A black plastic cover over a cart's chassis needs a red trim piece on its left front corner, so that people notice the low nose. 50 a year.

Coordinates: x left from the centre plane, y rearward, z above the floor. The corners of the cover's inside, before rounding, lie at these points (x / z), and its wall adds 2.6 mm outward:

| y | Shoulder, radius 12 | Crown edge, radius 50 |
|---|---|---|
| −380 | 134 / 250 | 100 / 283 |
| −300 | 154 / 253 | 104 / 287 |
| −220 | 171 / 255 | 106 / 290 |
| −140 | 185 / 256 | 105 / 291 |

The nose's inside face passes y −368 at z 230, leans back 13°, bows forward with a 900 mm radius and meets the top in a 3 mm radius. A groove in the top reaches out to x 66. No holes in the cover, please. The trim sees only wiping and light knocks.

The trim has to follow a surface that curves two ways, and only 50 are needed. A printed PA12 shell copies it without a tool, and is painted red.

The shell is 1.6 mm thick. Its inside is the cover's outer surface moved out by 0.1 mm, which leaves room for glue, so the cover needs no holes.

Seen from above it is a wedge. At the front it spans x 79 to 140, about 13 mm clear of the groove, and wraps over the nose edge. Toward the rear it narrows along the crown's edge to a tip 5 mm wide at y −165.

On the nose its lower edge is level, at z 256, near the shoulder's height. Along the side the edge climbs with the wedge, to about z 289 at the tip. The wrap over the nose also locates the piece while the glue sets.

The model, in CadQuery:

```python
"""Accent left."""

from math import hypot, radians, tan
import cadquery as cq

COVER_WALL, COVER_RIM, COVER_NOSE, COVER_TAIL = 2.6, 230, -368, 264
COVER_ROWS = [(-380, 139, 250, 100, 283), (-300, 159, 253, 104, 287), (-220, 176, 255, 106, 290), (-140, 190, 256, 105, 291), (-60, 204, 254, 98, 289),
              (20, 226, 247, 86, 281), (100, 201, 240, 72, 262), (180, 198, 237, 62, 248), (280, 194, 236, 60, 243)]
ACCENT_PLAN, ACCENT_LOW, ACCENT_T = [(79, -380), (140, -380), (140, -345), (116, -165), (111, -165), (79, -350)], 256, 1.6


def rounded(corners):
    """An outline through corners (x, y) or (x, y, radius)."""
    points = [c[:2] for c in corners]
    outline = cq.Sketch().polygon(points + points[:1])
    for x, y, r in (c for c in corners if len(c) == 3):
        outline = outline.reset().vertices(cq.selectors.NearestToPointSelector((x, y, 0))).fillet(r)
    return outline.reset().faces().val().outerWire()


def shifted(path, by):
    """An open path of straight legs, moved to its left."""
    normals = [cq.Vector(a[1] - b[1], b[0] - a[0], 0).normalized() for a, b in zip(path, path[1:])]
    moves = [(m + n) * (by / (1 + m.dot(n))) for m, n in zip(normals[:1] + normals, normals + normals[-1:])]
    return [(p[0] + v.x, p[1] + v.y) for p, v in zip(path, moves)]


def eased(rows, count):
    """Rows at even steps of their first value, on curves that pass through the given rows and never overshoot them."""
    rates = [[(v - u) / (b[0] - a[0]) for u, v in zip(a, b)] for a, b in zip(rows, rows[1:])]
    slopes = [rates[0], *([2 * p * q / (p + q) if p * q > 0 else 0 for p, q in zip(a, b)] for a, b in zip(rates, rates[1:])), rates[-1]]
    out = []
    for i in range(count):
        at = rows[0][0] + (rows[-1][0] - rows[0][0]) * i / (count - 1)
        k = max(j for j in range(len(rows) - 1) if rows[j][0] <= at)
        h = rows[k + 1][0] - rows[k][0]
        t = (at - rows[k][0]) / h
        out.append([(1 + 2 * t) * (1 - t) ** 2 * a + t * (1 - t) ** 2 * h * p + t * t * (3 - 2 * t) * b + t * t * (t - 1) * h * q for a, b, p, q in zip(rows[k], rows[k + 1], slopes[k], slopes[k + 1])])
    return out


def cover_hull(grow):
    """All that lies under the cover's inside face, grown by so much."""
    low, high, bow, lean = COVER_RIM - 15, COVER_RIM + 80, 900, tan(radians(13))
    sections = []
    for y, rim, shoulder, crown, top in eased(COVER_ROWS, 23):
        path = shifted([(-rim - 3, low - 5), (5 - rim, shoulder), (-crown, top), (crown, top), (rim - 5, shoulder), (rim + 3, low - 5)], grow)
        radii = [r + grow for r in (12, 50, 50, 12)]
        left, *arch = [(*p, r) for p, r in zip(path[1:], radii)]
        section = rounded([left, (path[0][0], low - 5), (path[-1][0], low - 5), *reversed(arch)])
        sections.append(section.moved(cq.Location(cq.Plane.named("XZ", (0, y, 0)))))
    hull = cq.Workplane(obj=cq.Solid.makeLoft(sections))
    reach = bow + grow * hypot(1, lean)
    for centre in (COVER_NOSE + bow, COVER_TAIL - bow):
        cone = cq.Solid.makeCone(reach + (COVER_RIM - low) * lean, reach - (high - COVER_RIM) * lean, high - low, pnt=cq.Vector(0, centre, low))
        hull = hull.intersect(cq.Workplane(obj=cone))
    return hull.faces("%CONE").edges().filter(lambda e: e.BoundingBox().zmax > low + 1).fillet(3 + grow)


outside, inside = cover_hull(COVER_WALL + 0.1 + ACCENT_T), cover_hull(COVER_WALL + 0.1)
result = (
    cq.Workplane("XY", origin=(0, 0, ACCENT_LOW))
    .polyline(ACCENT_PLAN)
    .close()
    .extrude(320 - ACCENT_LOW)
    .intersect(outside)
    .cut(inside)
)
```
